Two 5 mm cables run from a robot's frame to a deck that rises 100 mm, and hang between them in a free loop. This part carries the loop's fixed end. The cables pass straight down through it in a rubber grommet, which needs a 16 mm hole in 2.5 mm sheet, at a height of 169 mm above the base plate. From the hole's axis, a motor driver 31 mm high begins 5 mm to the inner side, and the base plate ends 52 mm to the outer side. The cables tug with no more than 20 N in any direction. It is screwed in place from above after the driver, in dry indoor air. The yearly number is 400.

The cables need a small shelf at height, with its foot beside the driver. One strip of steel, bent twice, gives foot, upright and shelf, and needs no weld.

The grommet sets the sheet at 2.5 mm. The strip is 30 mm wide, which leaves 7 mm beside the 16 mm hole. A 20 N tug at the top bends the upright with 20 × 167 = 3.3 N m. Its section modulus is 31 mm³, so the stress is 107 MPa, which DC01 stands.

The upright is set 22 mm to the outer side of the hole, so the cables drop past it freely and it clears the driver by 27 mm. The foot runs outwards from there and ends 46 mm from the axis, on the base plate. Two 4.5 mm holes, 16 mm apart, let M4 screws in from above and stop the stay from turning. It is laser cut and zinc plated.

The part in build123d (millimetres):

```python
"""Harness stay. Carries the fixed end of the loop that hangs from the deck."""

import math
from build123d import *

SIDES = (1, -1)  # left, right
CLEAR = {3: 3.4, 4: 4.5, 5: 5.5, 6: 6.6, 8: 9}
DECK_T = 2.5
HARNESS_HOLE = 16
BASE_Z = 41
STAY_TOP = 210
STAY_W = 30
STAY_BACK = 22
STAY_FOOT = 24
STAY_HOLES = [(-STAY_BACK - 17, v * 8) for v in SIDES]


def sin(degrees):
    return math.sin(math.radians(degrees))


def tan(degrees):
    return math.tan(math.radians(degrees))


def path(points, closed=False):
    """Edges through points (u, v) or (u, v, corner radius)."""
    spots, ends, edges = [Vector(p[0], p[1]) for p in points], [], []
    for k, (p, here) in enumerate(zip(points, spots)):
        if len(p) < 3 or not p[2]:
            ends.append((here, here))
            continue
        back, on = (spots[k - 1] - here).normalized(), (spots[(k + 1) % len(spots)] - here).normalized()
        half = back.get_angle(on) / 2
        ends.append((here + back * (p[2] / tan(half)), here + on * (p[2] / tan(half))))
        edges.append(Edge.make_three_point_arc(ends[-1][0], here + (back + on).normalized() * (p[2] / sin(half) - p[2]), ends[-1][1]))
    pairs = zip(ends, ends[1:] + ends[:1] * closed)
    return edges + [Edge.make_line(a[1], b[0]) for a, b in pairs if (a[1] - b[0]).length > 1e-6]


def face_of(edges):
    face = Face(Wire.combine(edges)[0])
    return face if face.normal_at().Z > 0 else -face


def shifted(points, by, closed=False):
    """The run of corners that lies `by` to the left of the given one."""
    spots, out = [Vector(p[0], p[1]) for p in points], []
    for k, (p, here) in enumerate(zip(points, spots)):
        before = (here - spots[k - 1]).normalized() if k or closed else None
        after = (spots[(k + 1) % len(spots)] - here).normalized() if k < len(spots) - 1 or closed else before
        before = before or after
        moved = here + Vector(-before.Y - after.Y, before.X + after.X) * (by / (1 + before.dot(after)))
        out.append((moved.X, moved.Y, p[2] - math.copysign(1, before.cross(after).Z) * by) if len(p) > 2 else (moved.X, moved.Y))
    return out


def strip(points, t):
    """The section of a bent sheet: one face follows points, and the metal lies to their left."""
    inner = shifted(points, t)
    return face_of(path(points) + path(inner) + [Edge.make_line(points[k][:2], inner[k][:2]) for k in (0, -1)])


def holes(plane, places, d, reach=12):
    with Locations(plane), Locations(*places):
        Cylinder(d / 2, 2 * reach, mode=Mode.SUBTRACT)


top, back = STAY_TOP - BASE_Z - DECK_T, -STAY_BACK
with BuildPart() as stay:
    extrude(Plane.XZ * strip([(back - STAY_FOOT, 0), (back, 0, 2 * DECK_T), (back, top, DECK_T), (STAY_W / 2, top)], DECK_T), amount=STAY_W / 2, both=True)
    holes(Plane.XY, STAY_HOLES, CLEAR[4])
    holes(Plane.XY.offset(top), [(0, 0)], HARNESS_HOLE)

result = stay.part
```
